- Job: carries a 9 kg servo motor on its machine and holds the front bearing and shaft seal.
- Datum: mounting face z = 0, shaft end toward +z.
- Machine: 115 mm square face, pilot 95 j6 by 3 mm, four M8 screws at 45° on a 130 mm circle.
- Motor body: its front face is at z = −11, with a 108 H7 bore 7 mm deep, sealed by an O-ring of 1.5 mm cord.
- Four M5 tie screws at (±51, ±31.5) reach z = −4 and pull up to 8.9 kN each when hot.
- Bearing 47 × 14 mm from z = −28.5 to −14.5, a 0.5 mm shim ahead of it. A plate at z = −28.5, on four M4 screws at 45° on a 58 mm circle, clamps it; the shim is picked so that the plate just nips the outer ring. Radial load 750 N.
- Seal 35 × 7 mm from z = −10.5. Before the seal is fitted, a circlip 27 mm across passes through its seat.
- Coolant splash; up to 147 °C.
- 10,000 a year.

At 10,000 a year a casting die pays, and only the seats, joint faces and holes need cutting. The flange is therefore die-cast in A380 with 0.5 mm left on those faces.

Die casting wants even walls, but this part must be 11 mm thick at the rim. A ring-shaped recess in front leaves a 3.5 mm web between hub and pilot, with eight ribs of 2.5 mm across it to carry the bearing's load outward. Pockets from behind thin the corners and stop 4 mm short of the mounting face.

The bearing sits in a boss of 55 mm, a 4 mm wall, against a shoulder at z = −14. The bore behind the seal is 31 mm, so the circlip passes.

The tie screws engage 7 mm of thread. Their holes are flat-bottomed and end 1 mm under the mounting face, which stays closed to coolant. The spigot's groove squeezes the O-ring by 23%.

CAD program (CadQuery, mm):

```python
"""Front flange."""

import math
import cadquery as cq

STOCK = 0.5  # left on faces that are cut
DRAFT_OUT = 1.5
DRAFT_IN = 3
CAST_WALL, CAST_FILLET = 3.5, 1.2
LEAD_IN, EDGE_BREAK = 0.5, 0.4
FLANGE, FLANGE_T, FLANGE_R = 115, 11, 15
PILOT_D, PILOT_H = 95, 3
BOLT_CIRCLE, BOLT_HOLE = 130, 9
RECESS_D, RECESS_FLOOR_AT = 86, -11
HUB_D, HUB_AT = 47, -3
RIBS, RIB_W, RIB_AT = 8, 2.5, -3.5
CORING_CIRCLE, CORING_L, CORING_W, CORING_TURN, CORING_FLOOR, TIE_LEAD = 114.4, 11, 3.2, 22.5, 4, 3.6
BODY_FLAT = 75
REGISTER_D = 108
SPIGOT_L, SPIGOT_BORE, SPIGOT_PLAY = 6, 102, 0.03
TIE_X = 51
TIE_Y = 31.5
TIE_THREAD, TIE_DRILLED = 8.8, 10
GROOVE_DEPTH = 1.15
GROOVE_W = 2
GROOVE_FROM = 2
SEAL_OD = 35
SEAL_AT = -10.5
SEAL_STOP_D = 31
FRONT_BEARING, FRONT_BEARING_AT = (20, 28.6, 7.9, 47, 14), -28.5  # bore, inner ring, ball, outside, width
SHIM_T = 0.5
FRONT_SEAT_AT = FRONT_BEARING_AT + FRONT_BEARING[4] + SHIM_T
FRONT_RELIEF_D, FRONT_RELIEF_AT, FRONT_BOSS_D = 36, -12.5, 55
RETAINER_CIRCLE = 58
RETAINER_LUG_W = 8
M4_THREAD = 9.2
M4_DRILLED = 10.5


def slope(degrees):
    return math.tan(math.radians(degrees))


def polar(radius, degrees):
    return radius * math.cos(math.radians(degrees)), radius * math.sin(math.radians(degrees))


def corners(x, y):
    return [(x, y), (-x, y), (-x, -y), (x, -y)]


def level(z):
    """Selects what is centred at height z."""
    return cq.selectors.BoxSelector((-FLANGE, -FLANGE, z - 0.01), (FLANGE, FLANGE, z + 0.01))


def turned(points):
    """A closed half section through corners (r, z), or (r, z, radius) where they are rounded, revolved about Z."""
    section = cq.Sketch().polygon([p[:2] for p in [*points, points[0]]])
    for u, v, *radius in points:
        if radius:
            section = section.reset().vertices(cq.selectors.NearestToPointSelector((u, v, 0))).fillet(radius[0])
    return cq.Workplane("XZ").placeSketch(section.reset()).revolve(360, (0, 0, 0), (0, 1, 0))


def spigot_profile(register, face, way):
    """The cut outline (r, z) of a spigot with its O-ring groove, from its end to its root on the face; way: where it points."""
    r, floor = (register - SPIGOT_PLAY) / 2, register / 2 - GROOVE_DEPTH
    steps = [(r - LEAD_IN, SPIGOT_L), (r, SPIGOT_L - LEAD_IN), (r, GROOVE_FROM + GROOVE_W), (floor, GROOVE_FROM + GROOVE_W), (floor, GROOVE_FROM), (r, GROOVE_FROM), (r, 0)]
    return [(u, face + way * z) for u, z in steps]


def tapped(at, d, pitch, thread, drilled, point=140):
    """A blind tapped hole going up, as the solid to take away: the thread at its major diameter, the drilled hole and its point."""
    core = (d - pitch) / 2
    tip = core / slope(point / 2) if point < 180 else 0
    return turned([(0, -1), (d / 2, -1), (d / 2, thread), (core, thread), (core, drilled), (0, drilled + tip)]).translate(at)


TIES = corners(TIE_X, TIE_Y)
VOIDS = TIES + corners(TIE_Y, TIE_X)  # the tie screws' holes and four more pockets, so that the walls are even
BOLTS = [polar(BOLT_CIRCLE / 2, 45 + 90 * k) for k in range(4)]
RETAINER_SCREWS = [polar(RETAINER_CIRCLE / 2, 45 + 90 * k) for k in range(4)]


def flange_casting():
    web, back, spigot_end, boss_end = RECESS_FLOOR_AT - CAST_WALL, -FLANGE_T - STOCK, -FLANGE_T - SPIGOT_L - STOCK, FRONT_BEARING_AT - STOCK
    lean, seat, rim = slope(DRAFT_IN), FRONT_BEARING[3] / 2, RECESS_D / 2
    rim_foot, hub_foot = rim - lean * (PILOT_H - RECESS_FLOOR_AT), HUB_D / 2 + lean * (HUB_AT - RECESS_FLOOR_AT)
    casting = (
        cq.Workplane("XY", origin=(0, 0, STOCK))
        .placeSketch(cq.Sketch().rect(FLANGE, FLANGE).vertices().fillet(FLANGE_R).reset())
        .extrude(back - STOCK, taper=DRAFT_OUT)
        .cut(cq.Workplane("XY").circle(SPIGOT_BORE / 2 + 1).extrude(2 * FLANGE_T, both=True))
    )
    casting = casting.union(turned([
        (SEAL_OD / 2 - 0.3, HUB_AT + STOCK), (HUB_D / 2 - EDGE_BREAK - STOCK, HUB_AT + STOCK), (HUB_D / 2 + lean * EDGE_BREAK, HUB_AT - EDGE_BREAK),
        (hub_foot, RECESS_FLOOR_AT), (rim_foot, RECESS_FLOOR_AT),
        (rim + lean * STOCK, PILOT_H + STOCK), (PILOT_D / 2 + 0.4, PILOT_H + STOCK), (PILOT_D / 2 + 0.6, STOCK, 0.8), (REGISTER_D / 2 + 2, STOCK),
        (REGISTER_D / 2 + 2, back), (REGISTER_D / 2 + 0.7, back, 0.8), (REGISTER_D / 2 + 0.4, spigot_end), (SPIGOT_BORE / 2, spigot_end),
        (SPIGOT_BORE / 2 - 0.7, -CAST_WALL - 1, CAST_FILLET), (rim + CAST_WALL, -CAST_WALL - 1, CAST_FILLET), (rim + CAST_WALL - 0.6, web, 2 * CAST_FILLET),  # cored from behind
        (FRONT_BOSS_D / 2 + 0.7, web, CAST_FILLET), (FRONT_BOSS_D / 2, boss_end), (seat - 0.25, boss_end), (seat - 0.9, FRONT_SEAT_AT - STOCK, 0.8),
        (SEAL_STOP_D / 2 - 0.3, FRONT_SEAT_AT - STOCK), (SEAL_STOP_D / 2 - 0.6, SEAL_AT + STOCK), (SEAL_OD / 2 - 0.75, SEAL_AT + STOCK, 0.8)]))

    # Eight ribs join hub and rim.
    rib_foot_at = RECESS_FLOOR_AT - 1
    top, foot = RIB_W / 2, RIB_W / 2 + lean * (RIB_AT - rib_foot_at)
    rib = (
        cq.Workplane("YZ", origin=(HUB_D / 2 - 1, 0, 0))
        .polyline([(-foot, rib_foot_at), (foot, rib_foot_at), (top, RIB_AT), (-top, RIB_AT)])
        .close()
        .extrude((RECESS_D - HUB_D) / 2 + 2)
    )
    for k in range(RIBS):
        casting = casting.union(rib.rotate((0, 0, 0), (0, 0, 1), k * 360 / RIBS))

    def at_rib_end(edge):
        c = edge.Center()
        return RECESS_FLOOR_AT + 1 < c.z < RIB_AT - 1 and HUB_D / 2 < math.hypot(c.x, c.y) < RECESS_D / 2

    casting = casting.edges().filter(at_rib_end).fillet(2)
    casting = casting.edges(level(RECESS_FLOOR_AT)).fillet(CAST_FILLET)

    # Lugs for the retainer's screws
    lugs = (
        cq.Workplane("XY", origin=(0, 0, web))
        .pushPoints(RETAINER_SCREWS)
        .circle(RETAINER_LUG_W / 2 + 0.5)
        .extrude(boss_end - web, taper=2)
    )
    casting = casting.union(lugs)
    casting = (
        casting.edges(level(web))
        .filter(lambda e: e.geomType() != "CIRCLE" or e.radius() < RETAINER_LUG_W)
        .fillet(0.8)
    )

    # Pockets in the rear face keep the corners thin
    pockets = (
        cq.Workplane("XY", origin=(0, 0, back))
        .polarArray(CORING_CIRCLE / 2, 45, 360, 4)
        .slot2D(CORING_L + CORING_W, CORING_W, 90)
    )
    for turn in (-CORING_TURN, CORING_TURN):
        pockets = pockets.polarArray(CORING_CIRCLE / 2, 45 + turn, 360, 4).slot2D(CORING_L / 2 + CORING_W, CORING_W, 90)
    pockets = (
        pockets.pushPoints(VOIDS)
        .circle(TIE_LEAD / 2)
        .pushPoints(corners(TIE_X + 1, BODY_FLAT / 2) + corners(BODY_FLAT / 2, TIE_X + 1))
        .circle(CORING_W / 2)
        .extrude(-CORING_FLOOR - back, taper=DRAFT_IN)
    )
    casting = casting.cut(pockets)
    casting = casting.edges(level(-CORING_FLOOR)).fillet(0.6)

    # The mounting holes are cored, and drilled to size.
    cores = (
        cq.Workplane("XY", origin=(0, 0, back))
        .pushPoints(BOLTS)
        .circle(BOLT_HOLE / 2 - 0.25)
        .extrude(STOCK - back, taper=DRAFT_OUT)
    )
    return casting.cut(cores)


def flange_front_profile():
    """The cut outline (r, z) of pilot and mounting face."""
    return [(RECESS_D / 2 - 1, PILOT_H), (PILOT_D / 2 - LEAD_IN, PILOT_H), (PILOT_D / 2, PILOT_H - LEAD_IN), (PILOT_D / 2, 0)]


def seal_seat_profile():
    return [(HUB_D / 2 + 1, HUB_AT), (SEAL_OD / 2 + 0.3, HUB_AT), (SEAL_OD / 2, HUB_AT - 0.9), (SEAL_OD / 2, SEAL_AT), (SEAL_STOP_D / 2 - 1, SEAL_AT)]


def front_seat_profile():
    seat = FRONT_BEARING[3] / 2
    return [(seat + LEAD_IN, FRONT_BEARING_AT), (seat, FRONT_BEARING_AT + LEAD_IN), (seat, FRONT_SEAT_AT), (FRONT_RELIEF_D / 2, FRONT_SEAT_AT),
            (FRONT_RELIEF_D / 2, FRONT_RELIEF_AT), (SEAL_STOP_D / 2, FRONT_RELIEF_AT), (SEAL_STOP_D / 2, SEAL_AT + 1)]


def recess_edge_profile():
    """The chamfer (r, z) on the pilot's inner edge."""
    return [(RECESS_D / 2 + EDGE_BREAK, PILOT_H), (RECESS_D / 2 - EDGE_BREAK, PILOT_H - 2 * EDGE_BREAK)]


far, behind, inside = FLANGE, FRONT_BEARING_AT - 2, SPIGOT_BORE / 2 - 2
flange = (
    flange_casting()
    .cut(turned([*flange_front_profile(), (far, 0), (far, PILOT_H + 2), (RECESS_D / 2 - 1, PILOT_H + 2)]))
    .cut(turned([*seal_seat_profile(), (0, SEAL_AT), (0, 0), (HUB_D / 2 + 1, 0)]))
    .cut(turned([*front_seat_profile(), (0, SEAL_AT + 1), (0, behind), (far, behind), (far, -FLANGE_T), *reversed(spigot_profile(REGISTER_D, -FLANGE_T, -1)),
                 (inside, -FLANGE_T - SPIGOT_L), (inside, FRONT_BEARING_AT)]))
    .cut(turned([*recess_edge_profile(), (RECESS_D / 2 - EDGE_BREAK, PILOT_H)]))
    .cut(cq.Workplane("XY").pushPoints(BOLTS).circle(BOLT_HOLE / 2).extrude(2 * FLANGE_T, both=True))
)

# The rim and the mounting holes are broken on both faces.
for at in (0, -FLANGE_T):
    face = max(flange.faces("|Z").faces(level(at)).vals(), key=lambda f: f.Area())
    holes = [e for e in face.Edges() if e.geomType() == "CIRCLE" and abs(e.radius() - BOLT_HOLE / 2) < 0.01]
    flange = flange.newObject(face.outerWire().Edges() + holes).chamfer(EDGE_BREAK)

for x, y in TIES:
    flange = flange.cut(tapped((x, y, -FLANGE_T), 5, 0.8, TIE_THREAD, TIE_DRILLED, 180))
for x, y in RETAINER_SCREWS:
    flange = flange.cut(tapped((x, y, FRONT_BEARING_AT), 4, 0.7, M4_THREAD, M4_DRILLED))

result = flange
```
